If the thread of a lift's drive nut wears out, the ram must not fall. Design a second nut that catches it.

The screw is Tr20x4, steel, upright, and doesn't turn. The drive nut turns round it and carries the load, normally 330 N and at most 2,000 N. Your nut sits above it with 1 mm between them, carries nothing in normal use and must turn with it. Two M2.5 screws stand up from the drive nut's top, 12.5 mm either side of the axis, and their shanks may be used as drivers; heads are 4.5 mm across. The drive nut is 30 mm in diameter there. The thread is greased. It should be possible to see how far the wear has gone. Two a year.

As the drive nut wears, the screw sinks and takes this nut down with it. The 1 mm gap closes, which shows the wear, and in the end this nut lands on the drive nut and holds the ram.

It is turned from phosphor bronze and tapped Tr20x4, so it runs on the greased steel screw without scuffing. At 12 mm high it has three turns of thread. Their flanks offer about π × 18 × 2 × 3 = 340 mm², so the full 2,000 N presses with 6 MPa.

Two 2.9 mm holes at 12.5 mm radius slide on the M2.5 shanks: they turn the nut but let it sink. A tap starts its thread at no set angle, and the nut fits the screws only every half turn, which is 2 mm of height, so with holes drilled beforehand the gap could come out anywhere from 0 to 2 mm. Tap the nut first, then run both nuts onto the lift screw and press them together on a 1 mm shim. The drive nut's designer is asked for a groove in its top, 1 mm wide and 0.5 mm deep, from one screw hole out to the edge. Carry the groove's line up onto the side of this nut, drill the 2 mm dimple there, 1 mm deep, and drill the 2.9 mm holes on the diameter through it. The dimple always belongs above the groove: put back half a turn out, this nut would sit 3 mm above the drive nut, whose thread is only 2 mm thick and would give way before the gap closed. A new drive nut needs a new safety nut, drilled to match it. The web between hole and thread is only about 1 mm, enough for a driver that carries no load. With 34 mm outside it covers the drive nut's whole top. The upper edge is chamfered by 1 mm.

The model, in build123d:

```python
"""Safety nut. Runs unloaded, and lands on the drive nut when that has worn by 1 mm."""

import math
from build123d import *

UP, FRONT = (0, 0, 1), (0, -1, 0)
SCREW_D = 20
NUT_PIN_R = 12.5
SAFETY_H = 12


def on(point, z=UP, x=None):
    """The place whose z axis, and x axis if given, point that way."""
    return Plane(point, x_dir=x, z_dir=z).location


def polar(r, angle):
    return r * math.cos(math.radians(angle)), r * math.sin(math.radians(angle))


def circle(d, count, start=45):
    return [polar(d / 2, start + 360 * k / count) for k in range(count)]


def level(z, points):
    return [(x, y, z) for x, y in points]


def boss(d, length, along, points, mode=Mode.ADD):
    with Locations(*[on(p, along) for p in points]):
        Cylinder(d / 2, length, align=(Align.CENTER, Align.CENTER, Align.MIN), mode=mode)


def bore(d, depth, along, points):
    boss(d, depth, along, points, Mode.SUBTRACT)


def outline(corners, plane=Plane.XY):
    """A sketch through its corners; a third number is the radius of the arc that arrives there."""
    with BuildSketch() as sketch:
        with BuildLine():
            for a, b in zip(corners, corners[1:] + corners[:1]):
                RadiusArc(a[:2], b[:2], b[2]) if len(b) > 2 else Line(a[:2], b[:2])
        make_face()
    face = sketch.face()
    return plane * (face if face.normal_at().Z > 0 else -face)


def spin(profile, mode=Mode.ADD):
    """Turns a profile of (radius, z) about the z axis."""
    revolve(outline(profile, Plane.XZ), Axis.Z, mode=mode)


NUT_PINS = circle(2 * NUT_PIN_R, 2, 90)
SAFETY_NUT = [(SCREW_D / 2, 0), (17, 0), (17, SAFETY_H - 1), (16, SAFETY_H), (SCREW_D / 2, SAFETY_H)]

with BuildPart() as nut:
    spin(SAFETY_NUT)
    bore(2.9, SAFETY_H, UP, level(0, NUT_PINS))  # marked after tapping, with both nuts on the screw and a 1 mm shim between them, and drilled off the screw
    bore(2, 2, FRONT, [(0, 18, 3)])  # a dimple 1 deep in the side marks the first hole; it belongs above the drive nut's groove

result = nut.part
```
